We need a place to hang the hand-held control box on one post of a palletiser, together with its spare cable.

- The post is 140 mm square steel tube, painted after welding. Measure everything from its outer face.
- The control box hangs by a bail with an opening 42 mm wide. The bail's bar is 10 mm deep and 4 mm thick, and hangs with its middle 78 mm out from the post.
- Behind it hang three turns of 12 mm cable, which fill the first 45 mm from the post.
- The resting surface is 1,560 mm above the floor.
- Neither may slide off when someone brushes past. Allow for a person pulling down on the box with 200 N.
- Damp, dusty hall. 30 a year.

A strip folded twice does this without any joint of its own. I cut it from 6 mm S235, round its corners and edges, bend it, and weld its 55 mm leg flat to the post, so it is painted with the post.

The strip is 30 mm wide, which leaves the 42 mm bail 6 mm of room on each side. The arm is 95 mm long inside. The cable takes the first 45 mm and the bail ends at 83 mm, so both hang side by side with 12 mm to spare. The end turns up 28 mm, and the box must be lifted on purpose to come off. That end stands 101 mm out from the post at eye height, up to 1,588 mm above the floor, where square corners can cut someone who brushes past. So its two top corners are rounded to a radius of 10 mm, and the edges of the arm and the end to 1 mm, which also spares the cable. The 1 mm runs on down the leg, where the weld covers it.

A pull of 200 N at 78 mm is 15.6 N m. The section has 30 × 6² / 6 = 180 mm³, or 178 mm³ with its edges rounded, so the stress is 88 MPa, well below yield. The inner bend radius equals the thickness, 6 mm.

The model, in CadQuery:

```python
"""Cable hook."""

import cadquery as cq

HOOK = (30, 6, 95)
HOOK_CORNER_R, HOOK_EDGE_R = 10, 1  # the end stands out at eye height

wide, t, reach = HOOK
inner = t
outer = inner + t

part = (
    cq.Workplane("YZ")
    .moveTo(0, -55)
    .lineTo(0, -outer)
    .tangentArcPoint((-outer, 0), relative=False)
    .lineTo(-reach + inner, 0)
    .tangentArcPoint((-reach, inner), relative=False)
    .lineTo(-reach, 28)
    .lineTo(-reach - t, 28)
    .lineTo(-reach - t, inner)
    .tangentArcPoint((-reach + inner, -t), relative=False)
    .lineTo(-outer, -t)
    .tangentArcPoint((-t, -outer), relative=False)
    .lineTo(-t, -55)
    .close()
    .extrude(wide / 2, both=True)
)
part = part.faces(">Z").edges("|Y").fillet(HOOK_CORNER_R)
part = part.faces(">Z").edges("|X").fillet(HOOK_EDGE_R)  # runs on from the end's top along the whole strip

result = part
```
